An angle chip under a small round circuit board reads a magnet on the end of a motor shaft. Your part holds that board on the shaft's axis and at the right height.

z = 0 is the flat outer face of the motor's rear shield, positive away from the motor. The shield has a 29 mm bore on the axis. Two M2.5 threads lie on a 40.5 mm circle, at 0° and 165°, and long screws clamp the board and your part together.

The board is 46.4 mm across and 1.2 mm thick; its underside belongs at z = 10. The magnet's hub turns below it, 15 mm across and up to z = 7.7. A steel cup of 51 mm bore goes over everything afterwards.

Expect 100 °C in continuous running. 20,000 pieces a year.

Height and centring both matter to the chip, so one moulding takes both from the shield. PBT with 30% glass holds its size at 100 °C, and a simple two-plate mould makes it.

A short spigot, 28.8 mm across and 1.5 mm deep, centres in the shield's bore with 0.1 mm of play a side. At z = 10 a ledge carries the board's edge, and a rim round it leaves another 0.1 mm a side. The rim ends flush with the board's top.

Two posts rise under the screws to the same height, so clamping presses the board on solid plastic and can't bow it. Their holes are 2.8 mm at the top and widen downward with the draft.

The foot is 50.2 mm across, which leaves the cup 0.4 mm a side. The open middle is 25.8 mm wide, well clear of the turning hub.

The model, in build123d:

```python
"""Encoder carrier. Centres in the rear shield's bore and holds the board over the magnet."""

import math
from build123d import *

MOULD_DRAFT = 1
CENTRE_BORE = 29
CARRIER_D, CARRIER_WALL, CARRIER_HEIGHT, CARRIER_SPIGOT, CARRIER_POST = 50.2, 1.5, 10, 1.5, 6
BOARD_D, BOARD, BOARD_PCD, SMALL_CLEAR = 46.4, 1.2, 40.5, 2.8
ENCODER_SCREWS = (0, 165)  # degrees; not opposite, so that carrier and board fit one way only
BASE = (Align.CENTER, Align.CENTER, Align.MIN)


def tan(degrees):
    return math.tan(math.radians(degrees))


def turned(point, degrees):
    """A point of the plane, turned about the origin."""
    c, s = math.cos(math.radians(degrees)), math.sin(math.radians(degrees))
    return (point[0] * c - point[1] * s, point[0] * s + point[1] * c)


def encoder_screws(pcd, side=1):
    """The board's two screws, on a circle of diameter pcd; a side of -1 mirrors their angles."""
    return [turned((pcd / 2, 0), side * angle) for angle in ENCODER_SCREWS]


def section(*points):
    """A half section through (radius, z) points, to be revolved about z; a third number rounds that corner."""
    with BuildSketch(Plane.XZ) as sketch:
        Polygon(*[point[:2] for point in points], align=None)
        for *corner, radius in (point for point in points if len(point) > 2):
            fillet(sketch.vertices().sort_by_distance(tuple(corner))[0], radius)
    return sketch.sketch


r, wall, top, spigot = CARRIER_D / 2, CARRIER_WALL, CARRIER_HEIGHT + BOARD, CENTRE_BORE / 2 - 0.1
lean = tan(MOULD_DRAFT)
ledge = BOARD_D / 2 - 0.7
with BuildPart() as part:
    revolve(section((spigot - wall, -CARRIER_SPIGOT), (spigot - 0.4, -CARRIER_SPIGOT), (spigot, 0.4 - CARRIER_SPIGOT), (spigot, 0), (r, 0),
                    (r - top * lean, top), (BOARD_D / 2 + 0.4, top), (BOARD_D / 2 + 0.1, top - 0.4), (BOARD_D / 2 + 0.1, CARRIER_HEIGHT),
                    (ledge, CARRIER_HEIGHT), (ledge - CARRIER_HEIGHT * lean, wall), (spigot - wall, wall)), Axis.Z)
    with BuildSketch(Plane.XY.offset(wall)):
        for angle in ENCODER_SCREWS:
            with PolarLocations(BOARD_PCD / 2 + 0.4, 1, angle):
                SlotOverall(CARRIER_POST + 0.8, CARRIER_POST)
    extrude(amount=CARRIER_HEIGHT - wall, taper=MOULD_DRAFT)
    with Locations(*encoder_screws(BOARD_PCD)):
        Cone(SMALL_CLEAR / 2 + CARRIER_HEIGHT * lean, SMALL_CLEAR / 2, CARRIER_HEIGHT, align=BASE, mode=Mode.SUBTRACT)

result = part.part
```
